Along the top and bottom edges of a clean bench's fine filter, a part is needed that presses the filter forward onto its foam gasket by the same amount whoever fits it. The filter is 1130 mm wide and 69 mm thick, with a frame 20 mm wide round its open pack; measured from its edge and centreline, four 12.7 mm posts with M6 threads stand 13 mm outside the edge, at 160 and 480 mm to each side, and end 73.04 mm behind the wall on which the 6.4 mm gasket seals. Below the filter there are 31 mm to the floor, and two runners that carry it stay at least 520 mm from the centreline; the posts are welded and may be slightly out of place, the gasket's force is still to be measured, and the yearly need is 600.

The squeeze should come from metal lengths, so this part is a flat strip that bolts down until it seats on the posts. Filter and gasket then share 73.04 mm: 73.04 - 69 leaves 4.04 mm for 6.4 mm foam, a squeeze of 37%.

The strip is laser cut from 3.04 mm DC01 steel and zinc plated. It is 36 mm wide, with the holes off centre: 27 mm reach inward from the post line, so 14 mm bear on the filter's frame and 6 mm remain before the open pack. Outside the post line it needs only 9 mm, enough to cover the post ends.

At 1000 mm long it passes the centres of the outer posts by 20 mm and stops 20 mm short of the nearer runner. The 8 mm holes give the M6 bolts 1 mm all round for posts welded slightly out of place. The strip spans 320 mm between posts, and its stiffness there has to be tested against the real foam.

CAD program (CadQuery, mm):

```python
"""Filter clamp: y = 0 is the post line, 13 mm outside the filter's edge, with the filter towards -y; the face at z = 0 seats on the posts."""

import cadquery as cq

PLATE_T = 3.04
CLAMP_XS = (-480, -160, 160, 480)
CLEAR = {3: 3.4, 4: 5, 6: 7}


def slab(size, radius, t):
    return (
        cq.Workplane("XY")
        .box(*size, t, centered=(True, True, False))
        .edges("|Z")
        .fillet(radius)
    )


clamp = (
    slab((2 * CLAMP_XS[-1] + 40, 36), 3, PLATE_T)
    .translate((0, -9, 0))
    .faces(">Z")
    .workplane(origin=(0, 0, PLATE_T))
    .pushPoints([(x, 0) for x in CLAMP_XS])
    .hole(CLEAR[6] + 1)
)

result = clamp
```
